This seal closes the joint between the gear case of a valve actuator and its cover. Grease lies inside; outside, the actuator may stand under a metre of water.
- Joint outline, x/y in mm, mirrored about y = 0: 133/29, 121/44, 83/50, 65/50, 43/42, −71/42, −87/28; corners rounded by 2.
- Land on the case: 5 mm wide, swelling to a radius of 4 round each screw and dowel.
- Six M4 screws: 118.5/±38.5, 5/±36.5, −68/±36.5.
- Two 4 mm dowels: 57/−42 and −45/36.5.
- Milled faces stand 0.8 mm apart when tightened.
- A gear of 57 mm diameter turns in the joint's plane about −12/0.
- Temperature: −28 to 60 °C.
- It must go on over the dowels in one piece.
- Yearly need: 2,000.

The faces close to 0.8 mm, so a sheet of 1 mm is squeezed by 20%, enough to follow the milling marks. NBR withstands the grease and the cold. The flat shape is cut from sheet on a steel-rule die, which suits 2,000 a year and needs no mould.

The band follows the case's outline and its 5 mm land. Round the eight holes I make it wider than the land: the lugs have a radius of 5.5 mm instead of 4. With 4.5 mm holes that leaves 3.25 mm of rubber on the inner side. Copying the land would leave 1.75 mm, which tears easily when the gasket is stripped from the die or pulled over a dowel. The lugs overhang the land by 1.5 mm. The nearest stays about 6 mm from the gear.

All eight holes are 4.5 mm, so the gasket drops over the 4 mm dowels, which then hold it in place while the cover goes on.

The part in CadQuery (millimetres):

```python
"""Gear gasket."""

import cadquery as cq


def mirrored(half):
    """A whole outline from its upper half."""
    return half + [(x, -y) for x, y in reversed(half)]


RIGHT = 65
PAD_H = 10
SHAFT_H = 60
LOBE = [(133, 29), (121, 44), (83, SHAFT_H - PAD_H)]
GEAR_CASE = mirrored(LOBE + [(RIGHT, LOBE[-1][1]), (43, 42), (-71, 42), (-87, 28)])
GEAR_SCREWS = mirrored([(118.5, 38.5), (5, 36.5), (-68, 36.5)])
GEAR_DOWELS = [(57, -42), (-45, 36.5)]
SEAL_T = 1


def rounded(points, r):
    return cq.Sketch().polygon(points + points[:1]).vertices().fillet(r)


def gasket(outline, opening, holes, thickness=SEAL_T):
    part = (
        cq.Workplane("XY")
        .placeSketch(outline)
        .extrude(thickness)
        .cut(cq.Workplane("XY").placeSketch(opening).extrude(thickness))
    )
    for d, places in holes:
        part = part.cut(
            cq.Workplane("XY").pushPoints(places).circle(d / 2).extrude(thickness)
        )
    return part


def lugged(outline, places, reach, r=2):
    """An outline that gives way to a lug round each screw."""
    return (
        cq.Sketch()
        .face(outline)
        .push(places)
        .circle(reach, mode="s")
        .reset()
        .clean()
        .vertices()
        .fillet(r)
    )


def gear_case(inset):
    """The outline of gear case and motor lobe, drawn in."""
    case = cq.Wire.makePolygon([cq.Vector(x, y, 0) for x, y in GEAR_CASE], close=True)
    return case.offset2D(-inset, "intersection")[0]


lugs = GEAR_SCREWS + GEAR_DOWELS

result = gasket(rounded(GEAR_CASE, 2), lugged(gear_case(5), lugs, 5.5), [(4.5, lugs)])
```
